- The touch-sensitive skirt round the foot of a reception robot: wherever it meets a wall or a shoe, it must move and open a switch.
- Datum: the robot's upright axis, and heights above the floor.
- Drum above: fixed, radius 224.9 mm at its lower edge, 93 mm up. It must not touch the wall first.
- Four ultrasonic sensors in that drum, at the sides and the back, 117 mm up: they stand 1.8 mm out of it, to a radius of 226.4 mm.
- Base plate inside: radius 216 mm, top at 34 mm.
- Six brackets on rubber mounts are glued inside the ring, 60 degrees apart, between 67 and 91 mm up. Switches open after 0.8 mm of travel; the ring stops at 1.6 mm.
- A scanner's duct, 77.6 x 30.6 mm outside, passes through the front, its middle 62 mm up.
- It meets obstacles at up to 0.47 m/s, on a 45 kg robot.
- White, smooth, indoors. 20 a year.

The ring has to be the widest thing near the floor. It stands 1.5 mm outside the drum above, so at a bracket a switch opens after 0.8 mm, with 0.7 mm still to go before a shoe at the height of the gap meets the drum. An upright wall meets the ring's foot first, at a radius of 227.5 mm, and the drum 2.6 mm later. Midway between two, a rigid ring would need 0.9 mm, but the ABS alone is too soft: loose, it would close by about 20 mm under 10 N across it, while 10 N shifts it only 0.8 mm on its mounts. A switch there would open after 2 to 2.5 mm, which is too late for the shoe and all but too late for the wall. So an aluminium strip is glued inside from 43 to 63 mm up, just below the brackets: 20 x 3 mm flat bar, 1295 mm long and 0.21 kg, rolled to the ring's curve. It runs all the way round, and stops 2 mm short of the duct's 88 mm wide flange on each side. Its glue is a gap-filling one, as the wall tapers by 0.4 mm behind it. Like the brackets and the duct, it is a piece of its own, which the program below leaves out. It brings the 2 to 2.5 mm down to about 1.2 mm, 0.3 mm before the shoe meets the drum, and leaves over 3 mm to the base plate's edge and the drive wheels. An upright wall meets the ultrasonic sensors after 1.1 mm; with the strip, a switch opens there after about 0.9 mm. A 1.5 mm gap under the drum lets it float.

At 20 a year, ABS sheet vacuum-formed into a simple hollow mould suits a ring this large. The sides taper by 1.2 degrees so that it leaves the mould: 455 mm across at the bottom and 453 at the top. The outside takes the mould's true shape. The inside does not: the wall averages 4.3 mm and varies, so the brackets are set from the outside in a jig while their glue cures.

The ring ends 5 mm above the base plate and 7 mm outside its edge, so nothing there limits the 1.6 mm of travel. The window is routed to 78 x 31 mm with 3.5 mm corners, which leaves the duct 0.2 mm a side. A 3 mm notch marks the upper edge. Paint finishes it.

The part in CadQuery (millimetres):

```python
"""Bumper ring."""

import math
import cadquery as cq

SHELL_WALL = 3.2  # of the skirts, and of a drum's lower edge, which is routed inside to fit its lap
DRUM_WALL = 4.3
TRIM_PLAY = 0.1  # a shell is trimmed so much short of its seat
DRUM_DRAFT = math.tan(math.radians(1.2))  # the drums taper so as to leave their moulds
RIM_Z, LOWER_SEAM_Z = 39, 93
LOWER_DRUM_R = 226  # at RIM_Z
WINDOW_W = 74
WINDOW_H = 27
WINDOW_Z = 62
ROUTER_R = 3.5  # corners of routed openings
BUMPER_GAP = 1.5
BUMPER_PROUD = 1.5
BUMPER_RING_R = LOWER_DRUM_R + BUMPER_PROUD


def lower_drum_r(z):
    return LOWER_DRUM_R - DRUM_DRAFT * (z - RIM_Z)


def bumper_ring_r(z):
    return lower_drum_r(z) + BUMPER_PROUD


NOTCH_Z, NOTCH_ANGLE = 90.5, -22  # the angle is from the front toward +x
PORT_D = 3

low, high = RIM_Z + TRIM_PLAY, LOWER_SEAM_Z - BUMPER_GAP
level_wall = DRUM_WALL / math.cos(math.atan(DRUM_DRAFT))  # the wall's thickness, measured horizontally

ring = (
    cq.Workplane("XZ")
    .polyline([
        (bumper_ring_r(low), low),
        (bumper_ring_r(high), high),
        (bumper_ring_r(high) - level_wall, high),
        (bumper_ring_r(low) - level_wall, low),
    ])
    .close()
    .revolve(360, (0, 0, 0), (0, 1, 0))
)

window = (
    cq.Workplane("XZ", origin=(0, 0, WINDOW_Z))
    .rect(WINDOW_W + 4, WINDOW_H + 4)
    .extrude(BUMPER_RING_R + 5)
    .edges("|Y")
    .fillet(ROUTER_R)
)

notch = (
    cq.Workplane("XZ", origin=(0, -bumper_ring_r(NOTCH_Z) - 2, NOTCH_Z))
    .circle(PORT_D / 2)
    .extrude(-(SHELL_WALL + 4))
    .rotate((0, 0, 0), (0, 0, 1), NOTCH_ANGLE)
)

# An aluminium strip, 20 x 3 x 1295, is glued inside from 43 to 63 up and stiffens the ring; like the brackets and the duct, it is a piece of its own
result = ring.cut(window).cut(notch)
```
